The front housing of a tabletop air pump for a therapy glove. Datum: middle of the front face, z out of it.

- Base: meets the shell at z = -46, 99 x 84 mm with 29 mm corners. A lip 2 mm high stands 2.2 mm in from its edge. Its four 2.9 mm screws arrive at (+/-35, +/-25.5), z = -19.
- Lens and mask: 94 x 79 mm, together 2.7 mm thick, flush with the front.
- A light box, 48.6 x 61.6 mm, lies behind them and reaches the circuit board.
- Board: front at z = -10, with 2.2 mm screws at (+/-27.5, +/-28).
- Left wall: a 10 mm hose collar passes at y = -11, z = -38.5. Behind it an air socket, 10 mm across, must not lift.
- Right wall: a USB plug's grip, 10 x 6 mm, passes at y = -9, z = -36.4.
- A thumb presses the lens with 50 N.
- 30,000 a year.

The shell is one PC-ABS moulding with 2 mm walls, tough enough for a unit that gets knocked off tables. Everything in front hangs from a deck 2.7 mm behind the face, so lens and mask lie flush inside a rim about 1.5 mm wide.

The deck has a 49 x 62 mm opening, which gives the light box 0.2 mm of play each side. The lens overlaps the deck all round, and that edge takes part of the 50 N; the rest goes through the light box to the board, and pulls on the screws in its four bosses.

Those bosses end at z = -10, and four larger ones at z = -19 for the base's screws. All point backward, so they draw with the core. The outer walls lean 0.75 degrees.

The two ports are the only features across the draw, and each has a slide: 10.8 mm round for the hose's collar, 14 x 8.4 mm for the USB grip. A long rib from the deck ends 0.25 mm above the air socket and keeps it down when the case is closed.

The model, in CadQuery:

```python
"""Case shell."""

import math
import cadquery as cq

DRAFT = 1
RIB_DRAFT = 0.6
CASE_W, CASE_H, CASE_R, CASE_WALL, CASE_DRAFT = 99, 84, 29, 2, 0.75
CASE_DEEP = 50
BASE_H = 4
RIM = 2.5
LENS_T = 1.5
MASK_T = 1.2
WINDOW = (49, 62)
BOARD_Z = -10
BOARD_SCREWS = [(x, y) for x in (-27.5, 27.5) for y in (-28, 28)]
CASE_SCREWS, CASE_JOINT_Z = [(x, y) for x in (-35, 35) for y in (-25.5, 25.5)], -19
VALVE_YS = (-11, -29)
VALVE_Z = -38.5
SOCKET_D = 10
AIR_PORT_D = 10.8
USB_Y = -9
USB_Z = -38
USB_SHELL = (8.94, 3.16, 6.8)
USB_PORT = (14, 8.4)
SMALL_PILOT = 1.75
SMALL_BOSS = 4.8
LARGE_PILOT = 2.3
LARGE_BOSS = 6


def hanging(x, y, z):
    return cq.Workplane(cq.Plane((x, y, z), (1, 0, 0), (0, 0, -1)))


def lean(height, angle=DRAFT):
    return height * math.tan(math.radians(angle))


def post(d, height, origin, direction=(0, 0, 1), draft=RIB_DRAFT):
    """A drafted round post, widest at its origin."""
    return cq.Solid.makeCone(
        d / 2, d / 2 - lean(height, draft), height, cq.Vector(*origin), cq.Vector(*direction)
    )


PARTING = BASE_H - CASE_DEEP
DECK_TOP = -LENS_T - MASK_T
DECK = DECK_TOP - CASE_WALL
WALL_X = CASE_W / 2 - CASE_WALL - lean(VALVE_Z - PARTING, CASE_DRAFT)  # the inside of the side wall, at the ports
AIR_PORT = (-CASE_W / 2, VALVE_YS[0], VALVE_Z)


def rounded(width, height, radius):
    return cq.Sketch().rect(width, height).vertices().fillet(radius).reset()


def case_outline(inset=0):
    return rounded(CASE_W - 2 * inset, CASE_H - 2 * inset, CASE_R - inset)


def usb_port():
    """Passes the grip of a USB Type-C plug."""
    mouth = cq.Plane((CASE_W / 2, USB_Y, USB_Z + USB_SHELL[1] / 2), (0, 1, 0), (-1, 0, 0))
    return (
        cq.Workplane(mouth)
        .placeSketch(rounded(*USB_PORT, 3))
        .extrude(CASE_WALL + 0.5, taper=DRAFT)
    )


shell = (
    cq.Workplane("XY", origin=(0, 0, PARTING))
    .placeSketch(case_outline())
    .extrude(-PARTING, taper=CASE_DRAFT)
    .faces(">Z")
    .edges()
    .fillet(0.6)
)
cavity = (
    cq.Workplane("XY", origin=(0, 0, PARTING))
    .placeSketch(case_outline(CASE_WALL))
    .extrude(DECK - PARTING, taper=CASE_DRAFT)
    .faces(">Z")
    .edges()
    .fillet(CASE_WALL / 4)
)
shell = shell.cut(cavity)

# seat of lens and mask
seat = hanging(0, 0, 0).placeSketch(case_outline(RIM - 0.35)).extrude(-DECK_TOP, taper=DRAFT)
shell = shell.cut(seat)

window = (
    cq.Workplane("XY", origin=(0, 0, DECK))
    .rect(*WINDOW)
    .extrude(CASE_WALL)
    .edges("|Z")
    .fillet(3)
)
shell = shell.cut(window)

for spots, boss, pilot, z in (
    (BOARD_SCREWS, SMALL_BOSS, SMALL_PILOT, BOARD_Z),
    (CASE_SCREWS, LARGE_BOSS, LARGE_PILOT, CASE_JOINT_Z),
):
    for x, y in spots:
        shell = shell.union(post(boss + 0.2, DECK - z, (x, y, DECK), (0, 0, -1)))
        shell = shell.cut(post(pilot + 0.05, DECK + 0.6 - z, (x, y, z)))

# rib that keeps the air socket in its seat
rib = (
    hanging(3 - WALL_X, VALVE_YS[0], DECK)
    .placeSketch(cq.Sketch().rect(7.5, 1.9))
    .extrude(DECK - VALVE_Z - SOCKET_D / 2 - 0.25, taper=RIB_DRAFT)
)
shell = shell.union(rib)

shell = shell.cut(post(AIR_PORT_D, CASE_WALL + 0.5, AIR_PORT, (1, 0, 0)))
shell = shell.cut(usb_port())

result = shell
```
